This part is the floor of a benchtop laboratory instrument of about 29 kg. It joins two upright side walls and stands on four rubber feet.

Datum: x runs back from the front panel's outer face, y from the centre line.

- Side walls stand at y = ±105 to ±107 and run nearly the full depth. Their outward feet rest on this part, with M4 nuts at x = 74, 189 and 304, y = ±117. Screws come from below.
- An air duct rests on it, with M4 nuts at x = 163, y = ±70.
- Four rubber feet, 30 mm across, each take one M5 screw from below. Their places are free.
- Room: x = 2 to 374.5, y = ±160 at the underside, where the outer cover's rounded lower corners come in. The cover's edges turn in 1.5 mm below this part as far as y = ±148, so feet and screw heads stay inside that.
- Load: the whole instrument, about 70 N a foot, standing still indoors.
- 1,200 a year.

The walls are the stiff members here, so the floor only has to tie them together and pass their load to the feet. I put the feet at x = 39 and 339, y = ±96. Each 30 mm foot then reaches out to y = 111, directly under the wall at 105 to 107. The load goes almost straight down and the plate hardly bends, so it needs no folds.

That leaves a flat blank of 371.5 x 310 mm in 2 mm galvanised steel, cut by laser in one operation. It stays 0.5 mm clear of the front and rear panels. The zinc protects the sheet without painting.

The eight holes for M4 screws are 5 mm, which gives the walls and duct 0.5 mm of sideways adjustment before tightening. The four 6.4 mm holes take pressed-in M5 nuts for the feet, because 2 mm of sheet is too thin for a good M5 thread. Corners are rounded to 3 mm for handling.

The part in build123d (millimetres):

```python
"""Base."""

from math import radians, tan
from build123d import *

COVER_L, COVER_T, SEAM = 378, 1.5, 0.5
SHEET = 2
BASE_Z = 15
FLANGE_Y = 117
DUCT_X = 151
REAR_X = COVER_L - COVER_T - SHEET
STAND = (Align.CENTER, Align.CENTER, Align.MIN)
CUT = Mode.SUBTRACT


def grid(place, dx, dy, nx=2, ny=2):
    return [place * Pos(dx * (i - (nx - 1) / 2), dy * (j - (ny - 1) / 2)) for i in range(nx) for j in range(ny)]


FLIP = Rot(180, 0, 0)
FEET = grid(Pos(COVER_L / 2, 0, BASE_Z), 300, 192)
BASE_SCREWS = grid(Pos(COVER_L / 2, 0, BASE_Z) * FLIP, 115, 2 * FLANGE_Y, 3)
DUCT_SCREWS = grid(Pos(DUCT_X + 12, 0, BASE_Z) * FLIP, 0, 140, 1)


def slab(x0, x1, y0, y1, z0, z1, mode=Mode.ADD):
    with Locations(((x0 + x1) / 2, (y0 + y1) / 2, (z0 + z1) / 2)):
        Box(abs(x1 - x0), abs(y1 - y0), abs(z1 - z0), mode=mode)


def peg(d, z0, z1, draft=0, at=(Pos(),), mode=Mode.ADD):
    """A circle at z0, extruded to z1; draft narrows it on the way."""
    h = abs(z1 - z0)
    with Locations(*[p * Pos(0, 0, z0) * (Pos() if z1 > z0 else FLIP) for p in at]):
        Cone(d / 2, d / 2 - h * tan(radians(draft)), h, align=STAND, mode=mode) if draft else Cylinder(d / 2, h, align=STAND, mode=mode)


def holes(d, places, depth=7):
    peg(d, 0, -depth, at=places, mode=CUT)


with BuildPart() as base:
    slab(SHEET + SEAM, REAR_X - SEAM, -155, 155, BASE_Z, BASE_Z + SHEET)
    fillet(base.edges().filter_by(Axis.Z), 3)
    holes(5, BASE_SCREWS + DUCT_SCREWS)
    holes(6.4, [p * FLIP for p in FEET])

result = base.part
```
